The vacuum vessel of a 450 mm wafer load lock, 12 a year from a machine shop with one TIG welder, must hold 1e-6 mbar, take a 100 °C bake and bear one atmosphere at half of yield, 25 kN of it from the lid. Behind the seal face, with heights from the slot's middle, it fills a 20 thick flange's 520.2 x 84.1 window, seals round a 480 x 50 slot, and holds a wafer centred at 298, a fork ending at 544 and a roller bracket seated at 66, -27, below a flat 524 wide lid at +45. The rear, at 594, takes a CF40 arm at -4 between KF16 ports 120 each side, the underside a KF40 port at 440, and the flanks slides at +4.5; the lid's two 6 mm side pins, at +43.8 raised, may sink to +28.7 only at home, 56.4 back.

A welded box would need long vacuum welds from a single welder, so the vessel is milled from one block of bare 6061-T6. Its pocket, 484 square and 72 deep, leaves the wafer 7 in front and 17 at each side, and the fork 6 behind; 70 mm corners suit a large cutter.

The floor is 17 thick. As a clamped plate it sees 0.308 x 0.101 x 484²/17² = 25 MPa; even tripled at the pump bore, that stays under half of 240.

The nose passes right through the flange and carries the slot seal itself, so that joint needs no seal. Slot and lid seals lie in dovetails, which keep the 5.33 cord in place when open; 4.1 of depth squeezes it 23%.

Along each flank a ledge at +40 stops the pins from sinking. Only a well 10 wide, cut down to +24, lets them drop at home, with 1.2 of play behind them.

The model, in CadQuery:

```python
"""Chamber body."""

import math
import cadquery as cq

PITCH = {2: 0.4, 3: 0.5, 4: 0.7, 5: 0.8, 6: 1, 8: 1.25}
CORE = {2: 1.6, 3: 2.5, 4: 3.3, 5: 4.2, 6: 5, 8: 6.8}
THREAD_PAST, CORE_PAST = 1.5, 3.5  # pitches that a blind thread and its core hole run past the screw
EDGE = 0.5
DOWEL_PLAY = 0.04
FLANGE_T = 20
BOLT_PITCH = 58.5
BOLT_COUNT = 11
BOLT_ROWS = (-67, 50)
BOLT_ROOM_W, BOLT_ROOM_END = 14, 44  # reliefs in the body's rim for the heads and washers of the upper M6 bolts
NOSE_W, NOSE_H, NOSE_R = 520, 84, 6  # seal zone of the 450 mm module interface
NOSE_SCREW_Y, NOSE_SCREW_PITCH = 11, 88.5
NOSE_SCREW_GRIP = 9.5
BODY_W, BODY_L = 524, 594
RIM, FLOOR, UNDERSIDE = 45, -27, -44
SLOT_W, SLOT_H, SLOT_R = 480, 50, 12
SLOT_DEPTH = 125
POCKET, POCKET_R, POCKET_FRONT = 484, 70, 66  # front of the pocket
POCKET_Y = POCKET_FRONT + POCKET / 2
REAR_WALL = BODY_L - POCKET_FRONT - POCKET
STAND_X, STAND_Y, STAND_GRIP = 250, (60, 560), 14  # M8 holes for a stand or lifting eyes
DOVETAIL_W, DOVETAIL_DEPTH, DOVETAIL_ANGLE = 9, 4.1, 60  # the groove's undercut
DOVETAIL_LIP_R = 0.4
DOVETAIL_MOUTH = DOVETAIL_W - 2 * DOVETAIL_DEPTH / math.tan(math.radians(DOVETAIL_ANGLE))
DOVETAIL_ENTRY = 9.5
SLOT_SEAL = (499, 69, 15)  # centre line: width, height, corner
LID_SEAL_LAND = 10  # from the pocket's wall to the centre line
LID_SEAL = (POCKET + 2 * LID_SEAL_LAND, POCKET + 2 * LID_SEAL_LAND, POCKET_R + LID_SEAL_LAND)
PUMP_BORE, PUMP_BOLT_CIRCLE = 38, 68  # of the bolted-on port that ends in a KF40 flange
SERVICE_BORE, SERVICE_BOLT_CIRCLE = 16, 41  # of the bolted-on ports that end in KF16 flanges
PORT_SCREW_GRIP = 8
PUMP_Y = 440  # in the floor
SERVICE_X = 120  # vent and gauge, in the rear wall
DIFFUSER_SEAT_D, DIFFUSER_SEAT_DEPTH = 20.2, 2.1
SLIDE_Z = 4.5
SLIDE_FIXINGS = (85, 130, 230, 380, 470, 545)
SLIDE_SCREW_GRIP = 9
SHUT_ANGLE = 36
LINK_Y = 68.5
TOE_L = 13
TOE_ANGLE = -58
GATE_PIN_D = 6
GATE_Z, GATE_DEPTH = 40, 3
WELL_W, WELL_Z, WELL_R, WELL_LIP_R = 10, 24, 3, 4
GATE_PLAY = 1.2  # lets the carriage give way as the air presses the lid down
WELL_Y = LINK_Y - TOE_L * math.cos(math.radians(SHUT_ANGLE + TOE_ANGLE)) + GATE_PIN_D / 2 + GATE_PLAY
ARM_Z = -4
CF_CIRCLE = 58.7
CF_RECESS = 48.3
GASKET_BORE = 39
GASKET_SEAT = 0.9
ARM_BOLT_GRIP = 10
ARM_DOWEL_D = 4
ARM_DOWEL_DEPTH = 7.5
ARM_DOWEL_ANGLES = (30, 150)
CROSSBAR_SCREW_X, CROSSBAR_SCREW_Y = 18.5, 74
CROSSBAR_SCREW_GRIP = 7
WAFER_Y = 298
REST_X, REST_Y = 190, 116  # from the wafer's centre
REST_SCREW = 6
REST_GRIP = 8.5
SIDES = (-1, 1)
CENTRE = [(0, 0)]


def on_circle(diameter, angle):
    a = math.radians(angle)
    return (diameter / 2 * math.cos(a), diameter / 2 * math.sin(a))


def circle_of(diameter, count, start=0):
    return [on_circle(diameter, start + 360 * k / count) for k in range(count)]


def row(pitch, count):
    return [pitch * (k - (count - 1) / 2) for k in range(count)]


def top_seat(y, z):
    return cq.Plane((0, y, z), (1, 0, 0), (0, 0, 1))


def bottom_seat(y, z):
    """Looks down; its y runs toward the front."""
    return cq.Plane((0, y, z), (1, 0, 0), (0, 0, -1))


def side_seat(x, y, z, side):
    """Looks out of one side; its x runs toward the rear."""
    return cq.Plane((side * x, y, z), (0, 1, 0), (side, 0, 0))


def rear_seat(x, z):
    """Looks out of the rear wall, y upward."""
    return cq.Plane((x, BODY_L, z), (-1, 0, 0), (0, 1, 0))


BOLT_ROOMS = [x for x in row(BOLT_PITCH, BOLT_COUNT) if abs(x) < BODY_W / 2]
BOLT_ROOM_Z = BOLT_ROWS[1] - BOLT_ROOM_W / 2
NOSE_SCREWS = [(x, 0) for x in row(NOSE_SCREW_PITCH, 6)]
PUMP_SEAT = bottom_seat(PUMP_Y, UNDERSIDE)
SERVICE_SEATS = [rear_seat(s * SERVICE_X, 0) for s in SIDES]
ARM_SEAT = rear_seat(0, ARM_Z)
CF_BOLTS = circle_of(CF_CIRCLE, 6)
ARM_DOWELS = [on_circle(CF_CIRCLE, a) for a in ARM_DOWEL_ANGLES]


def drill(seat, points, diameter, depth):
    return cq.Workplane(seat).pushPoints(points).circle(diameter / 2).extrude(-depth)


def tap(seat, points, size, grip):
    """A blind tapped hole for a screw that enters by grip; the core hole runs on past the thread."""
    thread = drill(seat, points, size, grip + THREAD_PAST * PITCH[size])
    return thread.union(drill(seat, points, CORE[size], grip + CORE_PAST * PITCH[size]))


def rounded_rect(width, height, corner):
    return cq.Sketch().rect(width, height).vertices().fillet(corner)


def seal_line(width, height, corner):
    x, y, r = width / 2, height / 2, corner
    return (
        cq.Workplane("XY")
        .moveTo(x, 0)
        .lineTo(x, y - r)
        .tangentArcPoint((-r, r))
        .lineTo(-x + r, y)
        .tangentArcPoint((-r, -r))
        .lineTo(-x, -y + r)
        .tangentArcPoint((r, -r))
        .lineTo(x - r, -y)
        .tangentArcPoint((r, r))
        .close()
    )


def dovetail(width, height, corner):
    """The room of a dovetail O-ring groove with rounded lips, and the two holes where its cutter enters."""
    angle = math.radians(DOVETAIL_ANGLE)
    lip = DOVETAIL_LIP_R / math.tan(angle / 2)  # from the sharp lip to the ends of its rounding
    half = DOVETAIL_W / 2
    lip_top = DOVETAIL_MOUTH / 2 + lip
    lip_x, lip_z = DOVETAIL_MOUTH / 2 + lip * math.cos(angle), -lip * math.sin(angle)
    groove = (
        cq.Workplane("XZ", origin=(width / 2, 0, 0))
        .moveTo(half, EDGE)
        .lineTo(half, 0)
        .lineTo(lip_top, 0)
        .tangentArcPoint((lip_x, lip_z), relative=False)
        .lineTo(half, -DOVETAIL_DEPTH)
        .lineTo(-half, -DOVETAIL_DEPTH)
        .lineTo(-lip_x, lip_z)
        .tangentArcPoint((-lip_top, 0), relative=False)
        .lineTo(-half, 0)
        .lineTo(-half, EDGE)
        .close()
        .sweep(seal_line(width, height, corner), transition="transformed")
    )
    entries = [(0, height / 2), (0, -height / 2)]
    return groove.union(drill(top_seat(0, 0), entries, DOVETAIL_ENTRY, DOVETAIL_DEPTH))


body = cq.Workplane("XY", origin=(0, FLANGE_T, UNDERSIDE)).box(
    BODY_W, BODY_L - FLANGE_T, RIM - UNDERSIDE, centered=(True, False, False)
)
# The nose carries the slot seal through the flange
body = body.union(cq.Workplane("XZ").placeSketch(rounded_rect(NOSE_W, NOSE_H, NOSE_R)).extrude(-FLANGE_T))
body = body.cut(
    cq.Workplane("XY", origin=(0, POCKET_Y, RIM))
    .placeSketch(rounded_rect(POCKET, POCKET, POCKET_R))
    .extrude(FLOOR - RIM)
)
body = body.cut(cq.Workplane("XZ").placeSketch(rounded_rect(SLOT_W, SLOT_H, SLOT_R)).extrude(-SLOT_DEPTH))
body = body.cut(dovetail(*SLOT_SEAL).rotate((0, 0, 0), (1, 0, 0), 90))
body = body.cut(dovetail(*LID_SEAL).translate((0, POCKET_Y, RIM)))

body = body.cut(tap(top_seat(NOSE_SCREW_Y, NOSE_H / 2), NOSE_SCREWS, 6, NOSE_SCREW_GRIP))
body = body.cut(tap(bottom_seat(NOSE_SCREW_Y, -NOSE_H / 2), NOSE_SCREWS, 6, NOSE_SCREW_GRIP))
for side in SIDES:
    body = body.cut(tap(side_seat(NOSE_W / 2, NOSE_SCREW_Y, 0, side), CENTRE, 6, NOSE_SCREW_GRIP))

body = body.cut(
    cq.Workplane("XY", origin=(0, 0, BOLT_ROOM_Z))
    .pushPoints([(x, BOLT_ROOM_END / 2) for x in BOLT_ROOMS])
    .slot2D(BOLT_ROOM_END, BOLT_ROOM_W, 90)
    .extrude(RIM - BOLT_ROOM_Z)
)

for side in SIDES:
    gate = (
        cq.Workplane("YZ", origin=(side * BODY_W / 2, 0, 0))
        .moveTo(WELL_Y - WELL_W, RIM + WELL_W)
        .lineTo(WELL_Y - WELL_W, WELL_Z + WELL_R)
        .tangentArcPoint((WELL_R, -WELL_R))
        .lineTo(WELL_Y - WELL_R, WELL_Z)
        .tangentArcPoint((WELL_R, WELL_R))
        .lineTo(WELL_Y, GATE_Z - WELL_LIP_R)
        .tangentArcPoint((WELL_LIP_R, WELL_LIP_R))
        .lineTo(BODY_L + WELL_W, GATE_Z)
        .lineTo(BODY_L + WELL_W, RIM + WELL_W)
        .close()
        .extrude(GATE_DEPTH, both=True)
    )
    body = body.cut(gate)
    slide_screws = [(y, 0) for y in SLIDE_FIXINGS]
    body = body.cut(tap(side_seat(BODY_W / 2, 0, SLIDE_Z, side), slide_screws, 4, SLIDE_SCREW_GRIP))

# Arm port: CF40 bolt circle, plain seat for a rubber gasket
body = body.cut(drill(ARM_SEAT, CENTRE, GASKET_BORE, REAR_WALL))
body = body.cut(drill(ARM_SEAT, CENTRE, CF_RECESS, GASKET_SEAT))
body = body.cut(tap(ARM_SEAT, CF_BOLTS, 6, ARM_BOLT_GRIP))
body = body.cut(drill(ARM_SEAT, ARM_DOWELS, ARM_DOWEL_D + DOWEL_PLAY, ARM_DOWEL_DEPTH))

# Pump, vent and gauge ports
body = body.cut(drill(PUMP_SEAT, CENTRE, PUMP_BORE, FLOOR - UNDERSIDE))
body = body.cut(tap(PUMP_SEAT, circle_of(PUMP_BOLT_CIRCLE, 4, 45), 5, PORT_SCREW_GRIP))
for service_seat in SERVICE_SEATS:
    body = body.cut(drill(service_seat, CENTRE, SERVICE_BORE, REAR_WALL))
    body = body.cut(tap(service_seat, circle_of(SERVICE_BOLT_CIRCLE, 4, 45), 5, PORT_SCREW_GRIP))
body = body.cut(drill(SERVICE_SEATS[0], CENTRE, DIFFUSER_SEAT_D, DIFFUSER_SEAT_DEPTH))

crossbar_screws = [(s * CROSSBAR_SCREW_X, CROSSBAR_SCREW_Y) for s in SIDES]
body = body.cut(tap(top_seat(0, FLOOR), crossbar_screws, 4, CROSSBAR_SCREW_GRIP))
rest_screws = [(s * REST_X, WAFER_Y + REST_Y) for s in SIDES]
body = body.cut(tap(top_seat(0, FLOOR), rest_screws, REST_SCREW, REST_GRIP))
stand_screws = [(s * STAND_X, -y) for s in SIDES for y in STAND_Y]
body = body.cut(tap(bottom_seat(0, UNDERSIDE), stand_screws, 8, STAND_GRIP))

result = body
```
